A dial thermometer reads the wall temperature of a water-heated brass vessel. This part carries the thermometer on the vessel.

Datum: the flat floor of a 19 mm counterbore in the vessel.
- Below it, a 14 mm reamed socket runs 13 mm deep, with a 15.5 mm mouth chamfer. Then a 6.2 mm blind well goes on to 40.5 mm.
- Thermometer: G1/4 male thread, 10 mm long, under a shoulder. Its 6 mm stem ends 90 mm below the shoulder and should end within 1 mm of the well's floor without touching it.
- The dial weighs about 0.2 kg and leans at 45°.
- The user must be able to turn the dial toward the eye and pull the thermometer out, both without tools.
- No pressure in the socket; 5 to 40 °C; splashes should stay out.

Quantity: 120 a year.

The stem's length fixes the height. With the thermometer's shoulder 50 mm above the counterbore, the tip ends 90 − 50 = 40 mm down, 0.5 mm short of the well's floor.

Nothing presses the part out, so a push fit is enough and lets the dial turn. The shank is 13.95 mm in the 14 mm socket and 12 mm long, 1 mm short of the socket's floor, so the 18 mm head seats on the counterbore and sets the depth. A groove 4 mm wide and 9.5 mm across holds a 3 mm O-ring, squeezed 25%. Its friction holds the leaning dial, and it keeps splashes out.

The top is tapped G1/4, 12.5 mm deep, for the 10 mm thread, and a 6.2 mm hole runs through for the stem.

It is turned from brass bar, which cuts clean threads and does not corrode against the vessel, and then plated.

CAD program (build123d, mm):

```python
"""Thermometer plug: z = 0 is the foot of the shank, z points out of the vessel, and the counterbore's floor is at z = 12."""

from collections import namedtuple
from build123d import *

Thread = namedtuple("Thread", "name d pitch core")
G14 = Thread("G1/4", 13.16, 1.337, 11.8)  # ISO 228
EDGE = 0.5
WELL_D = 6.2
PLUG_RING = (9.5, 3)
PLUG_D, PLUG_SHANK_L, PLUG_HEAD_D, PLUG_L = 13.95, 12, 18, 62
PLUG_GROOVE_Z, PLUG_GROOVE_W, PLUG_TAP_L, PLUG_DRILL_L = 2.5, 4, 12.5, 15
CUT = Mode.SUBTRACT


def barrel(d, z0, z1, edge=EDGE):
    """The outline of a cylinder with both edges chamfered."""
    return [(d - 2 * edge, z0), (d, z0 + edge), (d, z1 - edge), (d - 2 * edge, z1)]


def turned(outline, mode=Mode.ADD):
    """Revolves an outline of (diameter, z) about z."""
    with BuildSketch(Plane.XZ) as section:
        Polygon((0, outline[0][1]), *[(d / 2, z) for d, z in outline], (0, outline[-1][1]), align=None)
    revolve(section.sketch.faces(), Axis.Z, mode=mode)


def rod(d, z0, z1, mode=Mode.ADD):
    with Locations((0, 0, (z0 + z1) / 2)):
        Cylinder(d / 2, abs(z1 - z0), mode=mode)


def bore(d, z0, z1):
    rod(d, z0, z1, CUT)


def tapped(thread, mouth, thread_end, floor):
    bore(thread.d, mouth, thread_end)
    bore(thread.core, mouth, floor)


PLUG = [*barrel(PLUG_D, 0, PLUG_L)[:2], (PLUG_D, PLUG_GROOVE_Z), (PLUG_RING[0], PLUG_GROOVE_Z),
        (PLUG_RING[0], PLUG_GROOVE_Z + PLUG_GROOVE_W), (PLUG_D, PLUG_GROOVE_Z + PLUG_GROOVE_W), (PLUG_D, PLUG_SHANK_L),
        *barrel(PLUG_HEAD_D, PLUG_SHANK_L, PLUG_L)]

with BuildPart() as plug:
    turned(PLUG)
    tapped(G14, PLUG_L, PLUG_L - PLUG_TAP_L, PLUG_L - PLUG_DRILL_L)
    Hole(WELL_D / 2)

result = plug.part
```
